Design the plate that holds a servo motor's rear bearing and carries its encoder. Depths run from its front face, angles anticlockwise from horizontal right, seen from behind. It centres on a spigot 52.99 mm across and 2.9 high; a 54 x 1 mm O-ring round the spigot seals on the plate's front face. The bearing, 26 x 8 mm, is already on the shaft and lies at 0.5 to 8.5; its 28.7 x 0.84 snap ring, at 6.31 to 7.15, is fitted last and clamped by a plate with three M2 x 6 screws (radius 16.4; 30°, 150°, 270°). Until these screws draw it home, a spring washer holds the bearing about 0.9 mm further back. Loads are 146 N radial and 134 N axial. Four M3 cap screws (31.5; 31.5° and every 90°) clamp it. Behind, at depth 6, sit an encoder carrier with a 39 mm bore and three M2 screws (21.6; 0°, 125°, 240°), and a gasketed cover with four M2.5 screws (30; 60° and every 90°). A 2 mm dowel enters 3 mm (30.2, 247°). Potting ends 2.3 mm in front. The body is 60 mm square with relieved corners. Yearly need: 100,000.

The bearing is on the shaft before this plate arrives, so the seat is bored right through at 26.01 mm and slips over it. A 29 mm counterbore leaves the snap ring 0.15 mm proud, so the clamping plate presses on the ring and not on the bracket. To pass over the bearing the ring spreads to 30.2 mm, too wide for the counterbore, so it goes on while the bearing still stands 0.9 mm back and holds its groove clear of the bracket.

I die-cast it in A380 for its notches, web and boss, and machine the fits, both faces and the threads. Register and bearing seat are cut in one chucking, which keeps them on one axis. The web is 2.8 mm thick. A 31 mm boss reaches 1.5 mm ahead of the front face so that it surrounds the bearing's front end, and stays 0.8 mm from the potting. Three lugs on it take blind M2 threads 6 mm deep.

The tie screws' seats are sunk to 2.7 mm, so their 3 mm heads end 0.3 mm under the cover's face. A 38.96 mm pilot centres the encoder carrier. Its screws get only the web's thickness, which suits their light load.

The model, in FreeCAD:

```python
"""Rear bracket."""

import math
import FreeCAD as App
import Part
from FreeCAD import Vector

SIDE = 60
HALF = SIDE / 2
RELIEF, RELIEF_R, EDGE_R = 19.5, 6, 1.2  # corner reliefs for the mounting screws and their key
RING_AT = 42.5
BRACKET_AT = 51.5
GASKET_AT = 57.5
TIE_R = 31.5
TIE_ANGLE = 31.5
TIE_HOLE = 3.4
LONG_DOWEL_D, LONG_DOWEL_L, LONG_DOWEL_IN, LONG_DOWEL_PLAY = 2, 16, 4, 0.04  # from the frame through the terminal ring into the bracket
LONG_DOWEL_R, LONG_DOWEL_ANGLE = 30.2, 247
STOCK = 0.5  # on cast faces that are machined
LEAD_IN, SHORT_LEAD_IN, CAST_R, SEAM = 0.4, 0.25, 0.6, 0.3  # SEAM: the chamfer on the rear edge of flange, ring and bracket
DRAFT_OUT = 1.5
SPIGOT_PLAY = 0.04
SEAT_PLAY = 0.01
TAP_DRILL = {1.6: 1.25, 2: 1.6, 2.5: 2.05, 3: 2.5, 5: 4.2}
REAR_BEARING = (10, 26, 8, 14.6, 22.6)  # 6000 NR
SNAP_T = 0.84
RING_L = BRACKET_AT - RING_AT
REAR_SPIGOT_D = 53
REAR_SPIGOT_H = 3
BRACKET_L = GASKET_AT - BRACKET_AT
NOTCH_FLOOR, NOTCH_R = 2.7, 3.2  # seats of the tie screws' heads
BOSS_D, BOSS_H, WEB_FROM, LAND_D = 31, 1.5, 3.2, 49.6
REAR_PILOT_D, REAR_PILOT_H, CLAMP, SNAP_ROOM = 39, 1, 0.15, 29  # the snap ring stands proud of its counterbore by CLAMP
RETAINER_R = 16.4
RETAINER_ANGLE = 30
LUG_D = 6
BLIND_THREAD, BLIND_DRILL = 6, 7.5  # tapped holes for screws 6 long
CARRIER_SCREW_R = 21.6
CARRIER_ANGLES = (0, 125, 240)
COVER_SCREW_R = 30
COVER_SCREW_ANGLE = 60
ORIGIN, X_AXIS, Z_AXIS = Vector(0, 0, 0), Vector(1, 0, 0), Vector(0, 0, 1)


def tan(angle):
    return math.tan(math.radians(angle))


def polar(r, angle):
    return r * math.cos(math.radians(angle)), r * math.sin(math.radians(angle))


def repeated(corners, count=4):
    """Corners (x, y, radius), repeated round the axis."""
    turns = [App.Rotation(Z_AXIS, 360 / count * k) for k in range(count)]
    return [(*tuple(turn.multVec(Vector(x, y, 0)))[:2], r) for turn in turns for x, y, r in corners]


def directions(corners, k):
    """The directions in which an outline comes to corner k and leaves it."""
    before, here, after = [Vector(*corners[i % len(corners)][:2], 0) for i in (k - 1, k, k + 1)]
    return (here - before).normalize(), (after - here).normalize()


def outline(corners, z=0):
    """A closed wire through corners (x, y) or (x, y, radius), at height z."""
    stops = []
    for k, (x, y, *radius) in enumerate(corners):
        here = Vector(x, y, z)
        if any(radius):
            come, go = directions(corners, k)
            half = come.getAngle(go) / 2
            reach = radius[0] * math.tan(half)
            middle = here + (go - come).normalize() * (radius[0] / math.cos(half) - radius[0])
            stops.append((here - come * reach, middle, here + go * reach))
        else:
            stops.append((here,))
    edges = []
    for k, stop in enumerate(stops):
        edges.append(Part.LineSegment(stops[k - 1][-1], stop[0]).toShape())
        if len(stop) == 3:
            edges.append(Part.Arc(*stop).toShape())
    return Part.Wire(edges)


def turned(points):
    """A round shape, from half its section through points (r, z)."""
    section = Part.Face(outline(points)).rotated(ORIGIN, X_AXIS, 90)
    return section.revolve(ORIGIN, Z_AXIS, 360)


def drafted(corners, start, end, draft):
    """A prism on corners that run anticlockwise, from z = start to z = end, whose walls lean in by the draft."""
    inset, smaller = abs(end - start) * tan(draft), []
    for k, (x, y, *radius) in enumerate(corners):
        come, go = directions(corners, k)
        moved = Vector(x, y, 0) + Z_AXIS.cross(come + go) * (inset / (1 + come.dot(go)))
        smaller.append((moved.x, moved.y, radius[0] - inset * math.copysign(1, come.cross(go).z) if any(radius) else 0))
    return Part.makeLoft([outline(corners, start), outline(smaller, end)], True, True)


def body_corners(edge=EDGE_R):
    """The square with relieved corners that all sections of the body share."""
    return repeated([(HALF, RELIEF, edge), (RELIEF, RELIEF, RELIEF_R), (RELIEF, HALF, edge)])


def tapped(d, thread, drill):
    """A blind tapped hole from z = 0 downward, with the tap drill's end under it."""
    core = TAP_DRILL[d] / 2
    return turned([(0, 0), (d / 2, 0), (d / 2, -thread), (core, -thread), (core, -drill + core * tan(20)), (0, -drill)])


def boss_outline(z, inset=0.0):
    """The bearing boss with its three lugs and rounded inner corners, drawn in by the inset."""
    boss, lug, corner = BOSS_D / 2 - inset, LUG_D / 2 - inset, 1.5 + inset
    reach = boss + corner
    turn = math.degrees(math.acos((reach**2 + RETAINER_R**2 - (lug + corner) ** 2) / (2 * reach * RETAINER_R)))
    edges = []
    for k in range(3):
        angle = RETAINER_ANGLE + 120 * k
        lug_centre = Vector(*polar(RETAINER_R, angle), z)
        arcs = []
        for side in (-turn, turn):
            centre = Vector(*polar(reach, angle + side), z)
            on_boss = Vector(*polar(boss, angle + side), z)
            on_lug = lug_centre + (centre - lug_centre).normalize() * lug
            middle = centre + (on_boss + on_lug - centre * 2).normalize() * corner
            arcs.append((on_boss, middle, on_lug))
        first, last = arcs
        edges.append(Part.Arc(*first).toShape())
        edges.append(Part.Arc(first[2], Vector(*polar(RETAINER_R + lug, angle), z), last[2]).toShape())
        edges.append(Part.Arc(last[2], last[1], last[0]).toShape())
        following = Vector(*polar(boss, angle + 120 - turn), z)
        edges.append(Part.Arc(last[0], Vector(*polar(boss, angle + 60), z), following).toShape())
    return Part.Wire(edges)


def bracket_casting():
    back, top = BRACKET_L + STOCK, BRACKET_L + REAR_PILOT_H + STOCK
    recess, land, pilot = REAR_SPIGOT_D / 2 - STOCK, REAR_SPIGOT_H - 0.3, REAR_PILOT_D / 2 + STOCK
    seat = REAR_BEARING[1] / 2 - STOCK
    x, y = polar(TIE_R, TIE_ANGLE)
    casting = drafted(body_corners(), -STOCK, back, DRAFT_OUT)
    casting = casting.makeChamfer(STOCK + SEAM, [e for e in casting.Edges if e.CenterOfMass.z > back - 0.01])
    casting = casting.fuse(turned([(0, back), (pilot, back), (pilot - 0.1, top), (0, top)])).removeSplitter()
    hollow = [(recess + 0.1, -STOCK), (recess - 0.1, land), (LAND_D / 2 + 0.5, land), (LAND_D / 2, WEB_FROM)]
    casting = casting.cut(turned([(0, -STOCK), *hollow, (0, WEB_FROM)]))
    inset = (WEB_FROM + BOSS_H) * tan(DRAFT_OUT)
    boss = Part.makeLoft([boss_outline(WEB_FROM), boss_outline(-BOSS_H, inset)], True, True)
    casting = casting.fuse(boss).removeSplitter()
    foot = [
        e
        for e in casting.Edges
        if all(abs(v.Z - WEB_FROM) < 0.01 and math.hypot(v.X, v.Y) < RETAINER_R + LUG_D / 2 + 0.1 for v in e.Vertexes)
    ]
    casting = casting.makeFillet(CAST_R, foot)
    casting = casting.cut(turned([(0, -BOSS_H), (seat - 0.25, -BOSS_H), (seat + 0.25, top), (0, top)]))
    notch = [(x - NOTCH_R, y - NOTCH_R, NOTCH_R - 0.2), (SIDE * 0.6, y - NOTCH_R), (SIDE * 0.6, RELIEF + 2), (x - NOTCH_R, RELIEF + 2)]
    screw_seat = drafted(notch, top, NOTCH_FLOOR, DRAFT_OUT)
    screw_seat = screw_seat.fuse(Part.makeCone(TIE_HOLE / 2, TIE_HOLE / 2 + 0.15, NOTCH_FLOOR + STOCK, Vector(x, y, -STOCK)))
    for k in range(4):
        casting = casting.cut(screw_seat.rotated(ORIGIN, Z_AXIS, 90 * k))
    return casting


def bracket_recess_cut():
    bore = REAR_SPIGOT_D / 2
    return [(bore + SHORT_LEAD_IN, 0), (bore, SHORT_LEAD_IN), (bore, REAR_SPIGOT_H, 0.2), (LAND_D / 2, REAR_SPIGOT_H)]


def bracket_rear_cut():
    pilot, top = (REAR_PILOT_D - SPIGOT_PLAY) / 2, BRACKET_L + REAR_PILOT_H
    return [(pilot - 0.3, top), (pilot, top - 0.3), (pilot, BRACKET_L, 0.2), (SIDE * 0.62, BRACKET_L)]


def bracket_seat_cut():
    """Bored right through, so that the bracket slides over the bearing that is already on the shaft."""
    seat = (REAR_BEARING[1] + SEAT_PLAY) / 2
    return [(seat + LEAD_IN, -BOSS_H), (seat, LEAD_IN / tan(30) - BOSS_H), (seat, BRACKET_L + REAR_PILOT_H)]


def bracket_snap_cut():
    top = BRACKET_L + REAR_PILOT_H
    floor = top + CLAMP - SNAP_T
    return [(SNAP_ROOM / 2 + 0.15, top), (SNAP_ROOM / 2, top - 0.15), (SNAP_ROOM / 2, floor, 0.1), (REAR_BEARING[1] / 2 - 0.5, floor)]


def carrier_screws():
    return [polar(CARRIER_SCREW_R, angle) for angle in CARRIER_ANGLES]


top = BRACKET_L + REAR_PILOT_H
bracket = bracket_casting()
recess, rear, seat, snap = bracket_recess_cut(), bracket_rear_cut(), bracket_seat_cut(), bracket_snap_cut()
bracket = bracket.cut(turned([(SIDE, -1), (SIDE, 0), *recess, (recess[-1][0], -1)]))
bracket = bracket.cut(turned([(0, top + 1), (0, top), *rear, (rear[-1][0], top + 1)]))
bracket = bracket.cut(turned([(0, -BOSS_H), *seat, (0, top)]))
bracket = bracket.cut(turned([*snap, (snap[-1][0], top)]))
for k in range(3):
    x, y = polar(RETAINER_R, RETAINER_ANGLE + 120 * k)
    bracket = bracket.cut(tapped(2, BLIND_THREAD, BLIND_DRILL).translated(Vector(x, y, top)))
for x, y in carrier_screws():
    bracket = bracket.cut(Part.makeCylinder(2 / 2, top + BOSS_H, Vector(x, y, -BOSS_H)))
for k in range(4):
    x, y = polar(COVER_SCREW_R, COVER_SCREW_ANGLE + 90 * k)
    bracket = bracket.cut(Part.makeCylinder(2.5 / 2, top + BOSS_H, Vector(x, y, -BOSS_H)))
x, y = polar(LONG_DOWEL_R, LONG_DOWEL_ANGLE)
bracket = bracket.cut(Part.makeCylinder((LONG_DOWEL_D + LONG_DOWEL_PLAY) / 2, LONG_DOWEL_L - LONG_DOWEL_IN - RING_L + 0.5, Vector(x, y, 0)))

result = bracket.removeSplitter()
Part.show(result)
```
